Cover the front of a pool robot's flooded hull, which the pump holds about 3 kPa below the outside. Datum: floor under the rear axle's middle; -y ahead, +x left, z up.

- Chassis: four towers at x ±115, y -255 and -148, tops at z 142, bring 4.2 mm screws up.
- Brush hood: deck at z 89, out to x ±124 and back to y -346, rising to z 94 ahead of y -406.
- Front axle bosses at y -322 rise to z 76; wheels start at x ±150.
- Side handles' front legs: y -252 to -230, up to z 79.
- Rear cover: sloping joint through y -122, z 216 and y -134, z 45.
- Lid, 304 x 198: centred at y -183, z 208.3, rising 7° rearward.
- Basket, 177 wide, front at y -324, lifts out; its hooks reach x ±92 near y -162.
- M12 sonars at (0, -361, 156) facing ahead and (-101, -298, 172) facing right.

Sun and chlorine; 20,000 a year.

Sun and chlorine point to ASA, and the volume and curved form to injection moulding. The wall is 3 mm. The skin narrows towards the front, which gives the front wheels more room.

The lower edge follows what lies beneath it. It runs 0.3 mm above the hood, because this joint would otherwise leak into the suction chamber. It steps up to z 80.5 over the axle bosses and handle legs, and drops to z 45 elsewhere. Where it meets the hood's deck the wall is thicker.

Four cored bosses start at z 142 on the chassis' towers and run up into the leaning side walls, so the screws stay hidden underneath. The top is cut on the lid's 7° plane. Its mouth leaves the basket about 1 mm at each side and has two notches for the hooks.

Each sonar gets a flat face with a 12.5 mm hole, at the bottom of a flared scoop that keeps the skin out of its beam. A small slide in the mould forms each one.

The part in FreeCAD (millimetres):

```python
"""Shell."""

import math
import FreeCAD as App
import Part
from FreeCAD import Vector

WALL = 3.0  # covers and chassis
DRAFT = 1.0
PIN_DRAFT = 0.6  # bosses, ribs and core pins
PILOT = 3.3
BOSS = 9.0
SKIN = [(34, 0.00, -448, 81, 132, 147, 108, 68, 42, 42),
        (86, 0.00, -436, 77, 130, 145, 108, 70, 42, 42),
        (120, 0.02, -398, 66, 126, 140, 110, 78, 46, 46),
        (146, 0.06, -382, 53, 119, 131, 112, 90, 56, 56),
        (164, 0.09, -370, 33, 114, 122, 112, 97, 68, 66),
        (173, 0.10, -364, -16, 112, 118, 110, 99, 86, 76),
        (192, 0.12, -352, -25, 107, 110, 106, 101, 98, 90),
        (224, 0.12, -332, -33, 99, 99, 98, 98, 98, 98)]
SKIN_Y = -120
WAIST = (-340, -278)  # the skin narrows here for the front wheels
SEAM_TOP, SEAM_FOOT = (-122, 216), (-134, 45)  # y and z of the seam between shell and rear cover
SKIRT_Z, COVER_FOOT = 45, 80.5
NOSE_SONAR, SIDE_SONAR = Vector(0, -361, 156), Vector(-101, -298, 172)
POD_R, SONAR_D = 15, 12
RIM_Z = 86
SHELL_SCREWS, SHELL_SEAT = [(s * 115, y) for s in (1, -1) for y in (-255, -148)], 142
HULL_GAP = 0.3  # the hull is the pump's suction chamber; with its joints this close, about four fifths of the water come through the basket
GRIP_Y = -175
GRIP_L = 154
GRIP_LEG = 22
LID_Y, LID_Z, LID_TILT = -183, 208.3, 7
LID_L = 304
LID_W = 198
OPENING_IN = 9.7
PIVOT_Y = -172
HOOK_X = 88.9
HOOK_T = 3.1
HOOD_TOP = 94
DECK_REAR = -346
DECK_W = 124
UP = Vector(0, 0, 1)
LEFT = Vector(1, 0, 0)
AHEAD = Vector(0, -1, 0)
NOSE_Z = HOOD_TOP + HULL_GAP
FAR = 600


def frame(origin, x_dir, z_dir):
    """The placement of a sketch plane with that origin, x direction and normal."""
    return App.Placement(origin, App.Rotation(x_dir, z_dir.cross(x_dir), z_dir, "ZXY"))


XY = App.Placement()
YZ = frame(Vector(0, 0, 0), Vector(0, 1, 0), Vector(1, 0, 0))
LID = frame(Vector(0, LID_Y, LID_Z), LEFT, Vector(0, -math.sin(math.radians(LID_TILT)), math.cos(math.radians(LID_TILT))))
PODS = [frame(NOSE_SONAR, LEFT, Vector(0, -1, 0.012)), frame(SIDE_SONAR, AHEAD, Vector(-1, 0, 0.012))]


def slope(degrees):
    return math.tan(math.radians(degrees))


def outline(corners, inset=0.0, plane=XY, height=0.0):
    """A wire from corners (u, v, radius), given anticlockwise and moved in by inset, at a height above the plane."""
    points, spans = [Vector(c[0], c[1], 0) for c in corners], []
    for k, b in enumerate(points):
        before, after = (b - points[k - 1]).normalize(), (points[(k + 1) % len(points)] - b).normalize()
        turn = math.atan2(before.cross(after).z, before.dot(after))
        b = b + Vector(-before.y - after.y, before.x + after.x, 0) * (inset / (1 + before.dot(after)))
        radius = max(corners[k][2] - math.copysign(1, turn) * inset, 0.4) if any(corners[k][2:]) else 0
        run = radius * abs(math.tan(turn / 2))
        start, end = b - before * run, b + after * run
        chord, c = (start + end) * 0.5, math.cos(turn / 2)
        spans.append((start, chord + (b - chord) * (c / (1 + c)), end, run))

    def place(p):
        return plane.multVec(Vector(p.x, p.y, height))

    edges = []
    for (start, middle, end, run), following in zip(spans, spans[1:] + spans[:1]):
        if run:
            edges.append(Part.Arc(place(start), place(middle), place(end)).toShape())
        if (following[0] - end).Length > 1e-5:
            edges.append(Part.LineSegment(place(end), place(following[0])).toShape())
    return Part.Wire(edges)


def rectangle(u0, u1, v0, v1, radius=0):
    return [(u0, v0, radius), (u1, v0, radius), (u1, v1, radius), (u0, v1, radius)]


def pad(corners, start, end, draft=0.0, inset=0.0, plane=XY):
    """The outline extruded from start to end along the plane's normal, narrowing by its draft."""
    if not draft:
        return Part.Face(outline(corners, inset, plane, start)).extrude(plane.Rotation.multVec(UP) * (end - start))
    ends = (start, inset), (end, inset + abs(end - start) * slope(draft))
    return Part.makeLoft([outline(corners, i, plane, h) for h, i in ends], True, True)


def across(corners, x0=-FAR, x1=FAR):
    """A side profile (y, z), extruded along x."""
    return pad(corners, x0, x1, plane=YZ)


def peg(point, d, length, way=UP, draft=PIN_DRAFT):
    """A round boss or core pin: d across at the point, narrowing along its way."""
    if not draft:
        return Part.makeCylinder(d / 2, length, point, way)
    return Part.makeCone(d / 2, d / 2 - length * slope(draft), length, point, way)


def pilot(point, length, way=UP, d=PILOT):
    """The cored hole for a tapping screw: its nominal size lies 6 below the mouth."""
    return peg(point, d + 0.12, length, way)


def long_boss(x, y, z):
    """A boss that stands at that height and runs up into a wall, cored all the way."""
    return peg(Vector(x, y, z), BOSS - 1, 60, UP, -PIN_DRAFT).cut(pilot(Vector(x, y, z), 61))


def both(solid):
    """The solid with its mirror image on the other side of the robot."""
    return [solid, solid.mirror(Vector(0, 0, 0), Vector(1, 0, 0))]


def over_lid(lift=0.0):
    """All that lies above the sloping plane on which the lid rests."""
    return pad(rectangle(-FAR, FAR, -FAR, FAR), lift, 200, plane=LID)


def oval(rear):
    """The basket's outline from above: that of the lid, but cut square at the rear."""
    r, front = LID_W / 2, LID_Y - LID_L / 2
    return [(-r, front, r), (r, front, r), (r, rear, 22), (-r, rear, 22)]


def skin_section(row, count=40):
    """Points at even steps from the tail round the left side to the nose."""
    z, rise, nose, tail, w_nose, w, nose_w, nose_l, tail_w, tail_l = row
    quarter = [k * math.pi / 80 for k in range(41)]
    plan = [(0, tail), *((w - tail_w * (1 - math.sin(t)), tail - tail_l * (1 - math.cos(t))) for t in quarter)]
    plan += [(w, tail - tail_l + (nose + nose_l - tail + tail_l) * k / 60) for k in range(1, 60)]
    plan += [*((w - nose_w * (1 - math.cos(t)), nose + nose_l * (1 - math.sin(t))) for t in quarter), (0, nose)]
    waist = [min(max((WAIST[1] - y) / (WAIST[1] - WAIST[0]), 0), 1) for _, y in plan]
    fine = [Vector(x * (1 - (1 - w_nose / w) * t * t * (3 - 2 * t)), y, z + rise * (y - SKIN_Y)) for (x, y), t in zip(plan, waist)]
    run = [0.0]
    for a, b in zip(fine, fine[1:]):
        run.append(run[-1] + (b - a).Length)
    points = [fine[0]]
    for k in range(1, count):
        s = run[-1] * k / count
        i = max(n for n, length in enumerate(run) if length <= s)
        points.append(fine[i] + (fine[i + 1] - fine[i]) * ((s - run[i]) / (run[i + 1] - run[i])))
    return points + [fine[-1]]


def skin(wall=0.0):
    """The smooth body that shell and rear cover are cut from; with wall, the room inside it."""
    between = [tuple(u + (v - u) * t for u, v in zip(a, b)) for a, b in zip(SKIN, SKIN[1:]) for t in (0.25, 0.75)]
    rows = [SKIN[0], *between, SKIN[-1]]
    rings = [half + [Vector(-p.x, p.y, p.z) for p in half[-2:0:-1]] for half in map(skin_section, rows)]
    sections = []
    for j, ring in enumerate(rings):
        points = []
        for k, p in enumerate(ring):
            along = ring[(k + 1) % len(ring)] - ring[k - 1]
            inward = along.cross(rings[min(j + 1, len(rings) - 1)][k] - rings[max(j - 1, 0)][k]).normalize()
            if j in (0, len(rings) - 1):
                level = along.cross(Vector(0, -rows[j][1], 1)).normalize()  # the first and last sections stay flat
                inward = level * (1 / level.dot(inward))
            points.append(p + inward * wall)
        curve = Part.BSplineCurve()
        curve.interpolate(Points=points, PeriodicFlag=True, Parameters=[float(k) for k in range(len(points) + 1)])
        sections.append(Part.Wire([curve.toShape()]))
    return Part.makeLoft(sections, True, False, False, 8)


def behind_seam():
    lean = (SEAM_TOP[0] - SEAM_FOOT[0]) / (SEAM_TOP[1] - SEAM_FOOT[1])
    y = lambda z: SEAM_FOOT[0] + lean * (z - SEAM_FOOT[1])
    return across([(y(-50), -50), (FAR, -50), (FAR, 350), (y(350), 350)])


def under_shell():
    """What lies below the shell's lower edge: hood, front axle bosses and the side handles' front legs."""
    leg, deck = GRIP_Y - GRIP_L / 2, RIM_Z + WALL + HULL_GAP
    edge = [(-FAR, NOSE_Z), (-406, NOSE_Z), (-399.5, NOSE_Z - 1.5), (-392.8, deck), (DECK_REAR + 3, deck), (DECK_REAR + 8, COVER_FOOT), (-292, COVER_FOOT), (-272, SKIRT_Z),
            (leg - 2.5, SKIRT_Z), (leg - 0.6, COVER_FOOT), (leg + GRIP_LEG + 0.6, COVER_FOOT), (leg + GRIP_LEG + 2.5, SKIRT_Z), (FAR, SKIRT_Z)]
    return across([(-FAR, -50), (FAR, -50), *edge[::-1]])


def shell_body(wall=0.0):
    """The shell as a solid, with a pod and a scoop for each sonar."""
    body = skin(wall)
    for plane in PODS:
        r = POD_R - wall
        body = body.fuse(pad([(-r - 2, -42), (r + 2, -42), (r, r, r - 0.6), (-r, r, r - 0.6)], -wall, -40, plane=plane))
        body = body.cut(peg(plane.multVec(Vector(0, 0, -wall)), 2 * (POD_R - 4 + wall), 40, plane.Rotation.multVec(UP), -12))
    return body.cut(over_lid(-wall))


def shell_opening():
    """The mouth for the basket, with a notch at each side for the handle's hook."""
    return [pad(oval(-60), 170, 240, -PIN_DRAFT, OPENING_IN + 0.3), *both(pad(rectangle(80, HOOK_X + HOOK_T + 0.6, PIVOT_Y + 3.4, PIVOT_Y + 16.3), 190, 240, -DRAFT, 0.2))]


shell = shell_body()
feet = both(pad(rectangle(DECK_W - 0.4, FAR, -385, DECK_REAR + 2), RIM_Z, 125, DRAFT))  # the wall thickens to meet the hood's deck
room = shell_body(WALL).cut(feet).cut([long_boss(x, y, SHELL_SEAT) for x, y in SHELL_SCREWS])
shell = shell.cut(room)
shell = shell.cut([behind_seam(), under_shell()])
shell = shell.cut(shell_opening())
shell = shell.cut([peg(plane.multVec(UP), SONAR_D + 0.5, WALL + 2, plane.Rotation.multVec(Vector(0, 0, -1)), 0) for plane in PODS])

result = shell
Part.show(result)
```
